Job: the first gear of a robot's waist drive, on the servo motor's shaft.

All distances are from the motor's mounting flange. The shaft is Ø19 with a 6 mm key, has its shoulder at 5 and its end at 45, with an M6 thread in the end. The mating gear has 90 teeth of module 1.5, 20° pressure angle, and is hardened. Its axis is 87 away, and its teeth lie between 31 and 45. The motor is lowered in with the pinion on it, through a bore of Ø48.

Peak torque is 14 Nm, in both directions, at up to 3,000 rpm. Play in the mesh shows at the tool, so keep it to about 0.1 mm; the mating gear's teeth are thinned by 0.05. The gears run in grease, closed in. 300 a year.

A centre distance of 87 mm with 90 teeth of module 1.5 leaves 26 teeth. The tip diameter is then 42 mm, which passes the Ø48 bore with 3 mm all round.

At 14 Nm the tooth force is 14/0.0195 = 720 N. Over the mating 14 mm that bends the teeth with 720/(14×1.5×0.35) = 98 MPa, which is low. Wear matters more, so I use 16MnCr5, turned, hobbed and case-hardened. The bore is ground after hardening. The flanks stay as hobbed, with the teeth thinned by 0.05 mm, which makes 0.10 mm of play with the mating gear.

The toothed part is 16 mm wide, from 30 to 46 mm, and so overhangs the mating teeth by 1 mm at each end. A Ø30 hub fills the way back to the shaft's shoulder, 41 mm in all. The pinion ends 1 mm beyond the shaft, so that an end washer clamps it against the shoulder. The keyway runs right through.

The model, in CadQuery:

```python
"""Pinion. z = 0 lies on the shaft's shoulder, 5 from the motor's flange, and +z points to the shaft's end."""

import math
import cadquery as cq

LEAD_IN = 0.5


def polar(r, degrees):
    return r * math.cos(math.radians(degrees)), r * math.sin(math.radians(degrees))


SHAFT = (19, 45, 6, 6)  # diameter, length, key, thread in its end
MODULE = 1.5
PINION_TEETH = 26
BACKLASH = 0.05
PINION = (30, 41, 16)  # hub, length, face width


def gear_face(teeth, level):
    """Teeth of 20 degrees, the first on +x. Each flank is drawn as an arc, within about 0.03 of the involute that the hob cuts."""
    pitch, pressure = MODULE * teeth / 2, math.radians(20)
    base, root, tip = pitch * math.cos(pressure), pitch - 1.25 * MODULE, pitch + MODULE

    def half_width(r):
        roll = math.acos(min(base / r, 1))
        return math.degrees((math.pi * MODULE / 2 - BACKLASH) / (2 * pitch) + math.tan(pressure) - pressure - math.tan(roll) + roll)

    radii, step = (root, pitch - 0.2 * MODULE, tip), 360 / teeth
    outline = cq.Workplane("XY", origin=(0, 0, level))
    for k in range(teeth):
        rise, fall = ([polar(r, k * step + side * half_width(r)) for r in radii] for side in (-1, 1))
        outline = outline.lineTo(*rise[0]) if k else outline.moveTo(*rise[0])
        outline = outline.threePointArc(rise[1], rise[2]).lineTo(*fall[2]).threePointArc(fall[1], fall[0])
    return outline.close()


def keyway_depth(shaft):
    """From the axis to the keyway's floor, DIN 6885."""
    return shaft[0] / 2 + {3: 1.4, 5: 2.3, 6: 2.8}[shaft[2]]


def plain_bore(d, low, high):
    return (
        cq.Workplane("XZ")
        .polyline([
            (0, low),
            (d / 2 + LEAD_IN, low),
            (d / 2, low + LEAD_IN),
            (d / 2, high - LEAD_IN),
            (d / 2 + LEAD_IN, high),
            (0, high),
        ])
        .close()
        .revolve(360, (0, 0), (0, 1))
    )


def make_pinion():
    hub, length, face = PINION
    keyway = cq.Workplane("XY").box(keyway_depth(SHAFT), SHAFT[2], length, centered=(False, True, False))
    return (
        cq.Workplane("XY")
        .circle(hub / 2)
        .extrude(length)
        .union(gear_face(PINION_TEETH, length - face).extrude(face))
        .cut(plain_bore(SHAFT[0], 0, length))
        .cut(keyway)
    )


result = make_pinion()
```
